Each heater of our box furnace needs a plug that closes the hot layer of the rear wall and carries the rear end of the heater's support tube.

Datum is the heater's axis at the wall's hot face. The wall board is 100 mm thick with a 58 mm hole. The support tube, 32.5 outside and 22 inside, ends at the hot face. Two 8 mm current rods start there and run rearward: one on the axis, one 18 to the right and 7 above, seen from behind. A 3 mm wire reaches the centre rod through the tube.

Tube and coil weigh 1.6 kg, half of it on the plug. The room reaches 950 °C; the rods carry 39 A at up to 230 V to earth. Heater and plug go in and out together from the rear. We need 135 a year.

The plug has to insulate heat and current at 950 °C while it carries a small weight, so I make it of C410 ceramic, extruded with both holes, turned to shape while unfired, and then fired. All steps and holes run along one axis, which suits this. Dry pressing doesn't: at 125 overall with 8.4 holes the plug is too long to press evenly, and 135 a year wouldn't pay for the die.

The body is 57.8 in diameter and 100 long, so it fills the board's hole with 0.1 to spare all round. Shrinkage in firing scatters by 1% or more, which is 0.6 on this diameter, so the body is left oversize and ground to 57.8 after firing. A spigot of 21, 25 long, enters the tube's 22 bore. Half the heater's weight is 8 N; at mid-spigot that gives 8 × 12.5/890 = 0.1 N/mm² at the root, which is nothing even for ceramic.

Both lead holes are 8.4, for 0.2 of play round the rods. The centre one runs on through the spigot for the return wire. The other passes 4.6 outside the spigot and leaves 5.4 of wall to the body's edge. Chamfers of 2 lead the body into the board and the spigot into the tube.

CAD program (CadQuery, mm):

```python
"""Heater plug."""

import math
import cadquery as cq

BOARD = 100
COIL_R = 18
COIL_PITCH = 14
COIL_RUN_OUT = 7
LEAD_OUT_D = 8
COIL_RISE = math.atan(COIL_PITCH / (2 * math.pi * COIL_R))
LEADS = ((0, 0), (COIL_R, COIL_RUN_OUT * math.cos(COIL_RISE)))
HEATER_PLUG_D = 58
LEAD_HOLE = LEAD_OUT_D + 0.4
PLUG_SPIGOT_D = 21
PLUG_SPIGOT_L = 25


def make_heater_plug():
    """Fills the inner rear board, and carries the end of the support tube on its spigot."""
    return (
        cq.Workplane("XY")
        .circle((HEATER_PLUG_D - 0.2) / 2)
        .extrude(BOARD)
        .faces("<Z")
        .edges()
        .chamfer(2)
        .faces("<Z")
        .workplane(origin=(0, 0, 0))
        .circle(PLUG_SPIGOT_D / 2)
        .extrude(PLUG_SPIGOT_L)
        .faces("<Z")
        .edges()
        .chamfer(2)
        .faces(">Z")
        .workplane(origin=(0, 0, BOARD))
        .pushPoints(LEADS)
        .hole(LEAD_HOLE)
    )


result = make_heater_plug()
```
